This housing holds the driven end of a ball screw; 500 a year. x runs inward from the body's motor end, y from the centreline, z from the mounting face.

- Seats at z = 16 between shoulders at y ±50, floor at z = 11 within y ±28.5: M5 at x = 20 and 60, 5 mm dowels at x = 40, all y ±44.
- Screw axis z = 35.5. Bearing pair 32 x 18 from x = 57; lock nut, 28 across corners, x = 46 to 53; coupling, 30 across, x = 9 to 44. Nut and coupling are reached from above.
- Bearing cap: 48 flange, four M4 on a 40 circle.
- The carriage stops at x = 92 on two buffers, 16 x 15, M4, at y ±38, z = 48.
- Motor plate at x = 0: M4 at y ±26, z = 20 and 51; dowels at y ±44, z = 34.
- Side covers roof y beyond ±40 from z = 57.5.
- Sealing band on top at z = 61.5, folded over the end, M2.5 at y ±35, z = 58. A lid 54 x 72 x 2 lies flush in it, M2.5 at x = 4, y ±22.5.

Thrust 2,150 N; buffers 6.4 kN.

The bearing seat must lie true to the soles, so I mill the housing from one 6061-T6 block and bore the seat from the soles.

The buffers fix the length: 92 - 15 = 77. The feet fill the width between the shoulders up to z = 57, under the side covers, and the body above narrows to 78. Long M5 screws go down through these flanks.

The bearing bore is 32 wide and 20 deep, against a shoulder with a 26 hole. From the bore to the seat level there would be only 3.5 mm of metal, so from x = 54 inward a belly reaches down to z = 12 and makes it 7.5. The room for coupling and lock nut is open to the top, 48 wide, so a spanner and a key get in. The nut's corners, 28 across, reach past the 26 hole. If the room ended at x = 53, level with the nut's inner face, there would be no gap: the turning nut would rub on the wall, and might seat there and not on its collar. So the room runs on to x = 54. That gives the nut 1 mm of air and leaves a shoulder 3 mm thick, which the thrust shears at only 2,150 / (π x 32 x 3) = 7 MPa. A rebate 1.85 deep takes the lid, flush with the band. The top edge is bevelled 0.6 where the band folds over it. One dowel gets a reamed hole and the other a crosswise slot, so both resist the thrust.

CAD program (CadQuery, mm):

```python
"""Drive housing. The band lies on its top and folds over its bevelled end; the coupling cover lies in a rebate, in the band's notch."""

import math
import cadquery as cq

AXIS_Z = 35.5
HOME = 162
OVERRUN = 8
SEAT_Z = 16
UPSTAND_Z = (40.5, 57.5)
LEDGE_Z = UPSTAND_Z[1]
BED_Z = 61.5
BAND_T = 0.15
FOLD_R = 0.6
CLAMP_H = 7
CLAMP_SCREW_Y = 35
CLAMP_Z = BED_Z - CLAMP_H / 2  # on the drive housing's end
HATCH_W = 54
HATCH_L = 72
HATCH_T, HATCH_R, HATCH_PLAY = 2, 2, 0.2
HATCH_Z = BED_Z + BAND_T - HATCH_T
RAIL_Y = 42.5
RAIL_W = 15
SHOULDER_Y = RAIL_Y + RAIL_W / 2
SADDLE_L = 124
BUFFER_L = 15
BUFFER_Y = 38
BUFFER_Z = 48
BUFFER_STUD = 7
HOUSING_L = HOME - OVERRUN - SADDLE_L / 2 - BUFFER_L
BODY_Y, FLANK_TOP, CORNER_R = 39, LEDGE_Z - 0.5, 6.5
FOOT_Y, FOOT_SCREW_Y, FOOT_SCREW_SINK = SHOULDER_Y - 0.05, 44, 5.5
BELLY_Y, BELLY_Z = 28, 12
THROAT_Y, ROOM_Y, ROOM_X, ROOM_Z = 19, 24, (18, 54), 19  # the room ends 1 past the lock nut, whose corners overlap the shoulder
BEARING_D = 32
BEARING_X = 57
SHOULDER_BORE = 26
CAP_PCD = 40
DOWEL_D, DOWEL_L, DOWEL_SLOT_L = 5, 12, 7  # of each pair of dowels, one enters a reamed hole and the other a slot
LEAD_IN = 0.5
DIAGONALS = (45, 135, 225, 315)
UP = (0, 0, 1)
DOWN = (0, 0, -1)
FORTH = (1, 0, 0)
BACK = (-1, 0, 0)
BOTH = (1, -1)
PITCH = {2.5: 0.45, 4: 0.7}
MOUTH, POINT_ANGLE = 0.3, 140


def pairs(xs, y, z):
    return [(x, s * y, z) for x in xs for s in BOTH]


def on_circle(d, angles):
    return [(d / 2 * math.cos(math.radians(a)), d / 2 * math.sin(math.radians(a))) for a in angles]


HOUSING_SCREWS_X = (20, 60)
HOUSING_DOWEL_X = 40
HATCH_SCREW_X = 4
HATCH_SCREW_Y = 22.5
PLATE_DOWEL_Z = 34
PLATE_SCREWS = [(s * 26, AXIS_Z + t * 15.5) for s in BOTH for t in BOTH]  # under the motor's flange
CAP_SCREWS = on_circle(CAP_PCD, DIAGONALS)
DOWEL_HOLE = DOWEL_L / 2 + 0.5
HOUSING_FEET = pairs(HOUSING_SCREWS_X, FOOT_SCREW_Y, FLANK_TOP)
HOUSING_DOWELS = pairs([HOUSING_DOWEL_X], FOOT_SCREW_Y, SEAT_Z)
HATCH_THREADS = pairs([HATCH_SCREW_X], HATCH_SCREW_Y, HATCH_Z)
CLAMP_THREADS = pairs([0], CLAMP_SCREW_Y, CLAMP_Z)
PLATE_THREADS = [(0, y, z) for y, z in PLATE_SCREWS]
HOUSING_END_DOWELS = pairs([0], FOOT_SCREW_Y, PLATE_DOWEL_Z)
CAP_THREADS = [(HOUSING_L, y, AXIS_Z + z) for y, z in CAP_SCREWS]
HOUSING_BUFFERS = pairs([HOUSING_L], BUFFER_Y, BUFFER_Z)


def facing(at, way):
    """The place of a screw or a hole that points along `way`."""
    return cq.Location(cq.Plane(origin=at, normal=tuple(-w for w in way)))


def turned(*outline):
    """A solid of revolution about z from (radius, z) corners."""
    return cq.Workplane("XZ").polyline(outline).close().revolve(360, (0, 0, 0), (0, 1, 0)).val()


def pointed(d, depth, drill_d, drill_depth):
    """A chamfered hole with the drill's point below it."""
    r, core = d / 2, drill_d / 2
    point = core / math.tan(math.radians(POINT_ANGLE / 2))
    return turned(
        (0, 0), (r + MOUTH, 0), (r, -MOUTH), (r, -depth),
        (core, -depth), (core, -drill_depth), (0, -drill_depth - point),
    )


def tapped(d, depth):
    return pointed(d, depth, d - PITCH[d], depth + 1.6 * PITCH[d])


def reamed(d, depth):
    return pointed(d, depth, d - 0.2, depth + 0.8)


def cut_holes(part, hole, way, at):
    """Cuts a pattern of like holes in the part, from the points `at` along `way`."""
    for point in at:
        part = part.cut(cq.Workplane(obj=hole.moved(facing(point, way))))
    return part


def block(x0, x1, y, z0, z1):
    """A block between these faces, from -y to y."""
    return cq.Workplane("XY", origin=(x0, -y, z0)).box(x1 - x0, 2 * y, z1 - z0, centered=False)


# It stands on the rail seats, between the shoulders, and rises between the side covers to the band.
part = (
    block(0, HOUSING_L, FOOT_Y, SEAT_Z, FLANK_TOP)
    .union(block(0, HOUSING_L, BODY_Y, FLANK_TOP, BED_Z))
    .union(block(ROOM_X[1], HOUSING_L, BELLY_Y, BELLY_Z, SEAT_Z))
)
part = part.faces("<X").edges(">Z").chamfer(FOLD_R)

part = part.cut(block(*ROOM_X, ROOM_Y, ROOM_Z, BED_Z).edges("|Z").fillet(CORNER_R))
part = part.cut(block(0, ROOM_X[0] + CORNER_R, THROAT_Y, ROOM_Z, BED_Z))

rebate = HATCH_W / 2 + HATCH_PLAY
part = part.cut(
    block(-HATCH_L, HATCH_L + HATCH_PLAY, rebate, HATCH_Z, HATCH_Z + HATCH_T)
    .edges("|Z")
    .fillet(HATCH_R + HATCH_PLAY)
)

seat = HOUSING_L - BEARING_X
bore_end = HOUSING_L - ROOM_X[1]
bearing_bore = turned(
    (0, 0),
    (BEARING_D / 2 + LEAD_IN, 0),
    (BEARING_D / 2, -LEAD_IN),
    (BEARING_D / 2, -seat),
    (SHOULDER_BORE / 2, -seat),
    (SHOULDER_BORE / 2, -bore_end),
    (0, -bore_end),
)
part = cut_holes(part, bearing_bore, BACK, [(HOUSING_L, 0, AXIS_Z)])

foot_depth = FLANK_TOP - SEAT_Z
foot_hole = turned(
    (0, 0),
    (9 / 2, 0),
    (9 / 2, -FOOT_SCREW_SINK),
    (5.5 / 2, -FOOT_SCREW_SINK),
    (5.5 / 2, -foot_depth),
    (0, -foot_depth),
)
part = cut_holes(part, foot_hole, DOWN, HOUSING_FEET)
part = cut_holes(part, tapped(2.5, 5), DOWN, HATCH_THREADS)
part = cut_holes(part, tapped(2.5, 5.5), FORTH, CLAMP_THREADS)
part = cut_holes(part, tapped(4, 12), FORTH, PLATE_THREADS)
part = cut_holes(part, reamed(DOWEL_D, DOWEL_L / 2), FORTH, HOUSING_END_DOWELS)
part = cut_holes(part, tapped(4, 9), BACK, CAP_THREADS)
part = cut_holes(part, tapped(4, BUFFER_STUD + 1.5), BACK, HOUSING_BUFFERS)

# a reamed hole places the housing, and a slot that points at the hole keeps it from turning
hole_at, slot_at = HOUSING_DOWELS
slot_plane = cq.Plane(origin=slot_at, xDir=(0, 1, 0), normal=UP)
part = part.cut(
    cq.Workplane(slot_plane)
    .slot2D(DOWEL_SLOT_L + 2 * MOUTH, DOWEL_D + 2 * MOUTH)
    .extrude(MOUTH, taper=45)
)
part = part.cut(cq.Workplane(slot_plane).slot2D(DOWEL_SLOT_L, DOWEL_D).extrude(DOWEL_HOLE))
part = cut_holes(part, reamed(DOWEL_D, DOWEL_HOLE), UP, [hole_at])

result = part
```
